We need 300 pinions a year for the base drive of an industrial arm, where a servo motor stands upright and must reach a gear well below its flange. Taking the motor's flange face as datum, the shaft is 35 mm thick and ends at 60 mm, with a shoulder at 4 mm, a key 10 mm wide that stands 3 mm out, and an M12 thread 26 mm deep in its end; the mating gear has 104 teeth of module 2.5 at 20°, lies between 86 and 106 mm, and turns 155 mm from the shaft. The pinion works in grease inside a 65 mm bore whose floor is at 110 mm, and passes 87 N m at peak in both directions.

The gear begins 26 mm beyond the shaft's end, so the pinion is a long sleeve with its teeth at the far end. It is 103 mm long and seats on the shaft's shoulder.

The centre distance leaves 20 teeth, 55 mm over the tips, which pass down the 65 mm bore. They are 22 mm wide and overlap the gear by 1 mm at each end. At 87 N m they carry 3,480 N, about 217 MPa at the root, so the steel is 16MnCr5, case-hardened to 60 HRC.

The hub is 54 mm across and leaves 6 mm of metal over the keyway. Behind the teeth a 42 mm neck, thinner than their 43.75 mm root, lets the hob run out. Inside, a 43 mm relief does the same for the tool that slots the keyway, as no broach can pass the bore's floor.

An M12 screw from the toothed end clamps the pinion to the shaft. Its head is sunk, as the floor is only 3 mm away.

The model, in FreeCAD:

```python
"""Pinion of the base drive (J1). Its end on the shaft's shoulder lies on z = 0, 4 mm beyond the motor's flange face, and z rises toward the teeth, away from the motor."""

import math
import FreeCAD as App
import Part
from FreeCAD import Vector

CLEARANCE = {12: 13.5}
COUNTERBORE = {12: 20}


def polar(r, angle, z=0):
    return Vector(r * math.cos(math.radians(angle)), r * math.sin(math.radians(angle)), z)


SHAFT_D = 35
KEY_W = 10
KEY_OUT = 3  # how far the key stands out of the shaft

MODULE, TEETH, WIDTH = 2.5, 20, 22
BACKLASH = 0.15
PINION1_L, PINION1_HUB_D, PINION1_HUB_L, PINION1_NECK_D, PINION1_BORE_L, PINION1_RELIEF, PINION1_RELIEF_D = 103, 54, 62, 42, 57, 6, 43
KEY_PLAY = 0.3  # over a key's back
PINION1_BOLT, PINION1_BOLT_SINK = 12, 13


def toothed(z, module, teeth):
    """Involute teeth, with a gap on +x."""
    pitch_r = module * teeth / 2
    base, tip, root = pitch_r * math.cos(math.radians(20)), pitch_r + module, pitch_r - 1.25 * module

    def half_gap(r):
        involute = [math.tan(a) - a for a in (math.acos(base / max(r, base)), math.radians(20))]
        return math.degrees((math.pi * module + 2 * BACKLASH) / (4 * pitch_r) + involute[0] - involute[1])

    step = 360 / teeth
    radii = (root, base, (base + tip) / 2, tip)
    edges = []
    for k in range(teeth):
        rise = [polar(r, k * step + half_gap(r), z) for r in radii]
        fall = [polar(r, (k + 1) * step - half_gap(r), z) for r in radii]
        following = polar(root, (k + 1) % teeth * step + half_gap(root), z)
        edges += [
            Part.LineSegment(rise[0], rise[1]).toShape(),
            Part.Arc(rise[1], rise[2], rise[3]).toShape(),
            Part.LineSegment(rise[3], fall[3]).toShape(),
            Part.Arc(fall[3], fall[2], fall[1]).toShape(),
            Part.LineSegment(fall[1], fall[0]).toShape(),
            Part.LineSegment(fall[0], following).toShape(),
        ]
    return Part.Face(Part.Wire(edges))


back = PINION1_L - WIDTH
hub_r, neck_r, bore_r, relief_r = PINION1_HUB_D / 2, PINION1_NECK_D / 2, SHAFT_D / 2, PINION1_RELIEF_D / 2

# (radius, z) corners of the hub and its bore
section = [
    (bore_r + 0.5, 0),
    (hub_r - 1, 0),
    (hub_r, 1),
    (hub_r, PINION1_HUB_L),
    (neck_r, PINION1_HUB_L),  # the hob runs out here
    (neck_r, back),
    (0, back),
    (0, PINION1_BORE_L),
    (relief_r, PINION1_BORE_L),  # and the keyway's slotting tool here
    (relief_r, PINION1_BORE_L - PINION1_RELIEF),
    (bore_r, PINION1_BORE_L - PINION1_RELIEF),
    (bore_r, 0.5),
]
profile = Part.makePolygon([Vector(r, 0, z) for r, z in section + section[:1]])
hub = Part.Face(profile).revolve(Vector(0, 0, 0), Vector(0, 0, 1), 360)
teeth = toothed(back, MODULE, TEETH).extrude(Vector(0, 0, WIDTH))
pinion = hub.fuse(teeth).removeSplitter()

reach = SHAFT_D / 2 + KEY_OUT + KEY_PLAY
keyway = Part.makeBox(reach, KEY_W, PINION1_BORE_L - 1, Vector(0, -KEY_W / 2, 0))
pinion = pinion.cut(keyway)

bolt_hole = Part.makeCylinder(CLEARANCE[PINION1_BOLT] / 2, PINION1_L - PINION1_BORE_L + 2, Vector(0, 0, PINION1_BORE_L - 1))
counterbore = Part.makeCylinder(COUNTERBORE[PINION1_BOLT] / 2, PINION1_BOLT_SINK + 1, Vector(0, 0, PINION1_L - PINION1_BOLT_SINK))
pinion = pinion.cut(bolt_hole).cut(counterbore)

result = pinion.removeSplitter()
Part.show(result)
```
